Where the drive shaft leaves a vacuum pump, a retainer has to clamp the front bearing and hold the outer shaft seal, so that oil stays in and air stays out. From the end face of the cover's 146 mm hub, the bearing's 85 mm outer ring stands 3.2 mm proud; four M8 holes lie on a 114 mm circle round the shaft, a 55 mm sleeve turns in the middle at 434 rpm under a 55 x 72 x 7 mm lip seal, and the pulley's 80 mm hub begins at 14 mm. The oil reaches 80 °C, and the yearly need is 500.

The retainer must press on the bearing and not on the hub. Its recess is 3 mm deep and the bearing stands 3.2 mm proud, so 0.2 mm stays open at the joint and the screws' force goes into the outer ring.

That open joint needs a soft seal. An O-ring of 2.65 mm lies in a groove 2 mm deep, and is squeezed to about 2.2 mm.

The recess, 85.06 mm wide, centres on the bearing itself. The lip seal's 72 mm seat is turned in the same chucking, so the seal runs true to the shaft. A lip 2 mm thick backs the seal, and its 57 mm opening clears the sleeve by 1 mm.

Room toward the pulley is short. The flange is 10 mm thick and only the 90 mm boss rises to 12.5 mm, which leaves 1.3 mm to the pulley's hub. The screws sit outside that hub.

A cored grey iron casting brings the opening and the boss with it, so little is left to turn.

CAD program (CadQuery, mm):

```python
"""Seal retainer. Centres on the front bearing's outer ring, clamps it and carries the outer lip seal.
z = 0 is its joint face, 0.2 outside the hub's end face; +z points to the pulley"""

import cadquery as cq

HIGH_HUB_H = 42
BEARING_AT = 15  # from a cover's inner face
FRONT_BEARING = (45, 85, 30.2, 59.4)  # 3209, which locates the rotor within 0.02: bore, outside, width, inner ring
LIP_BORE, LIP_D, LIP_W = 55, 72, 7  # pressure seals, in seats to DIN 3760
OUTER_LIP_AT = 3.5
EDGE = 1
RETAINER_D, RETAINER_T, RETAINER_BOSS_D = 132, 10, 90
RETAINER_PCD, RETAINER_START = 114, 30
RETAINER_AT, RETAINER_TOP = HIGH_HUB_H + 0.2, OUTER_LIP_AT + LIP_W + 2  # it stands off the hub, so that it clamps the bearing
RETAINER_RECESS = BEARING_AT + FRONT_BEARING[2] - RETAINER_AT
RETAINER_RING = (92, 2.65)
GROOVE_SHARE = 0.75
CLEARANCE = {5: 5.5, 6: 6.6, 8: 9, 10: 11}


def groove_for(bore, cord):
    """The two radii and the depth of a face groove. It would squeeze an O-ring by a quarter in a closed joint; with this one 0.2 open, it's 17%."""
    return bore / 2 - 0.1, bore / 2 + round(1.35 * cord, 1), GROOVE_SHARE * cord


def ring_groove(bore, cord):
    inner, outer, depth = groove_for(bore, cord)
    return cq.Workplane("XY").circle(outer).circle(inner).extrude(depth)


r, top, rim, boss = FRONT_BEARING[1] / 2 + 0.03, OUTER_LIP_AT + LIP_W, RETAINER_D / 2, RETAINER_BOSS_D / 2

body = (
    cq.Workplane("XZ")
    .moveTo(rim, 0)
    # outside, with its corners rounded
    .lineTo(rim, RETAINER_T - EDGE)
    .tangentArcPoint((-EDGE, EDGE))
    .lineTo(boss + EDGE, RETAINER_T)
    .tangentArcPoint((-EDGE, EDGE))
    .lineTo(boss, RETAINER_TOP - EDGE)
    .tangentArcPoint((-EDGE, EDGE))
    # seal seat
    .lineTo(LIP_BORE / 2 + 1, RETAINER_TOP)
    .lineTo(LIP_BORE / 2 + 1, top)
    .lineTo(LIP_D / 2, top)
    .lineTo(LIP_D / 2, RETAINER_RECESS + EDGE)
    .lineTo(LIP_D / 2 + EDGE / 2, RETAINER_RECESS)
    # bearing recess
    .lineTo(r, RETAINER_RECESS)
    .lineTo(r, EDGE / 2)
    .lineTo(r + EDGE / 2, 0)
    .close()
    .revolve(360, (0, 0, 0), (0, 1, 0))
)

screw_holes = (
    cq.Workplane("XY")
    .polarArray(RETAINER_PCD / 2, RETAINER_START, 360, 4)
    .circle(CLEARANCE[8] / 2)
    .extrude(RETAINER_T)
)

result = body.cut(ring_groove(*RETAINER_RING)).cut(screw_holes)
```
